Capacitor, fuse and mains wiring of a vacuum pump lie on its motor. This part covers them and comes off for a fuse change, so it carries no wire. Depths are from the pump flange's rear face, heights from the fan cowl's upper edge, on which it stands, in mm.
- Cowl edge: 153 wide in front, ending 171 back.
- Flange: 6.2 holes, 56 either side of centre, 1.5 up.
- Rear support: M4 threads 25 either side, 47 up, on a face 167 back.
- Switch, inlet and removable cord eyes, on the right: 89 to 160 back, 33 to 64 up, on a foam-edged face leaning 9° inward, 61.6 from centre at 48 up. The foam is 5 thick, 80 to 164 back.
- Capacitor top: 73 up. Motor top: 90 wide, 13 up.
- A carrying handle's bar is 26 ahead of the flange face, 49 to 59 up. Fingers need 38 behind it.
- No live part within reach of a 12 mm test finger; flame-retardant.
- 4,000 a year.

Two tongues at the front reach 5 mm into the flange's holes, and two screws hold the rear wall. With these and the cord eyes out, the hood slides back and lifts off.

It is moulded in PC-ABS V0, since it encloses live parts, with 2.5 mm walls. The height of 81 mm leaves 5.5 mm above the capacitor. The side walls lean in by 9°, as the switch's face does, and close in by 0.6° toward the rear. So the right one presses the foam all round, by 1.1 mm at its front end and 2.0 mm at its rear end. The window there is 78 × 37 mm, and the foam frames it. Window and screw holes need a slide each in the mould.

The front wall leans back by 11° and has a recess about 100 mm wide, 11 mm deep at the foot. Together they leave about 40 mm behind the handle's bar for the fingers. A notch 13.5 mm high lets the front wall pass over the motor with 0.5 mm to spare, too little for a finger.

CAD program (FreeCAD, mm):

```python
"""Motor hood.

x is to the right, y back and z up from the cowl's edge. y = 0 is the cowl's front end, 2 behind the flange's rear face.
"""

import FreeCAD as App
import Part
from FreeCAD import Vector
from math import cos, radians, sin, tan

SHAFT_HEIGHT = 105
DRAFT = 0.6
SLOPE = tan(radians(DRAFT))
HOUSING_L = 72
LEAN = 6.5
FLANGE_L = 26
MOTOR_Z = -HOUSING_L - FLANGE_L
MOTOR_TOP = 70
COWL_L = 169
COWL_BULGE = 83
SEAM = 57
COWL_Z = MOTOR_Z - 2
HOOD_H, HOOD_LEAN, HOOD_FRONT_LEAN, HOOD_BACK_LEAN, HOOD_WALL = 81, 9, 11, 2, 2.5
HOOD_HALF = COWL_BULGE - SEAM * tan(radians(LEAN))
HOOD_WINDOW_Y, HOOD_WINDOW_Z, HOOD_STEP_W, HOOD_STEP, HOOD_DIMPLE = (81, 159), (30, 67), 102, 12.8, (0, 90)
TONGUES = [(-56, SEAM + 1.5), (56, SEAM + 1.5)]
PANEL_T = 2
PANEL_X = -45
PANEL_Y = 178
PANEL_L = 84
TAB_FOLD = (PANEL_T, 2, (PANEL_L, 42), (90 + HOOD_BACK_LEAN,))
TAB_SCREWS = (20, 70)
TAB_SCREW_UP = 30


def rounded(w, h, r, centre):
    """The outline of a rounded rectangle."""
    x, y = w / 2 - r, h / 2 - r
    arcs = [
        Part.makeCircle(r, centre + Vector(cx, cy, 0), Vector(0, 0, 1), a, a + 90)
        for cx, cy, a in [(x, y, 0), (-x, y, 90), (-x, -y, 180), (x, -y, 270)]
    ]
    edges = []
    for arc, following in zip(arcs, arcs[1:] + arcs[:1]):
        edges += [arc, Part.makeLine(arc.Vertexes[-1].Point, following.Vertexes[0].Point)]
    return Part.Wire(edges)


def drafted(w, h, r, z0, z1, angle, x=0, y=0):
    """A rounded rectangle drawn from z0 to z1, narrowing by the draft angle."""
    d = abs(z1 - z0) * tan(radians(angle))
    near = rounded(w, h, r, Vector(x, y, z0))
    far = rounded(w - 2 * d, h - 2 * d, r - d, Vector(x, y, z1))
    return Part.makeLoft([near, far], True, True)


def flange_point(fold, up):
    """The point on the outside of a strip's second leg, so far beyond the bend."""
    t, r, legs, (angle,) = fold
    a = radians(angle)
    return legs[0] + (r + t) * sin(a) + up * cos(a), (r + t) * (1 - cos(a)) + up * sin(a)


def hood_body(inset):
    outlines = []
    for z in (0, HOOD_H - inset):
        ends = inset + z * tan(radians(HOOD_FRONT_LEAN)), COWL_L - inset - z * tan(radians(HOOD_BACK_LEAN))
        side = [(HOOD_HALF - inset - z * tan(radians(HOOD_LEAN)) - y * SLOPE, y) for y in ends]
        points = [Vector(x, y, z) for x, y in side] + [Vector(-x, y, z) for x, y in side[::-1]]
        outlines.append(Part.makePolygon(points + points[:1]))
    body = Part.makeLoft(outlines, True, True)
    body = body.makeFillet(5.5 - inset, [e for e in body.Edges if e.CenterOfMass.z > 1])
    # room for the fingers
    return body.cut(drafted(HOOD_STEP_W + 2 * inset, 2 * (HOOD_STEP + inset), 2 + inset, HOOD_H, -1, 1))


HOOD = Vector(0, -COWL_Z, SHAFT_HEIGHT + SEAM)
PANEL = Vector(PANEL_X, PANEL_Y - 0.1, SHAFT_HEIGHT + MOTOR_TOP)
HOOD_SCREWS = [PANEL + Vector(x, *flange_point(TAB_FOLD, TAB_SCREW_UP)) - HOOD for x in TAB_SCREWS]


def hood_saddle():
    # The notch over the motor
    return drafted(96, 38, 3, 0, MOTOR_TOP - SEAM + 0.5, 10)


hood = hood_body(0).cut(hood_body(HOOD_WALL))

window = Part.makeBox(
    HOOD_HALF,
    HOOD_WINDOW_Y[1] - HOOD_WINDOW_Y[0],
    HOOD_WINDOW_Z[1] - HOOD_WINDOW_Z[0],
    Vector(0, HOOD_WINDOW_Y[0], HOOD_WINDOW_Z[0]),
)
window = window.makeFillet(1, [e for e in window.Edges if e.BoundBox.XLength > 1])
hood = hood.cut(window)
hood = hood.cut(hood_saddle())
hood = hood.cut(Part.makeTorus(4.5, 1.5, Vector(*HOOD_DIMPLE, HOOD_H + 1)))  # the ring round the gate

# tongues that enter the motor flange
hood = hood.multiFuse([drafted(5, 9, 1, 0, 3, 3, x, -2.5) for x, _ in TONGUES]).removeSplitter()

for v in HOOD_SCREWS:
    hood = hood.cut(Part.makeCylinder(4.8 / 2, 10, Vector(v.x, COWL_L, v.z), Vector(0, -1, 0)))

result = hood
Part.show(result)
```
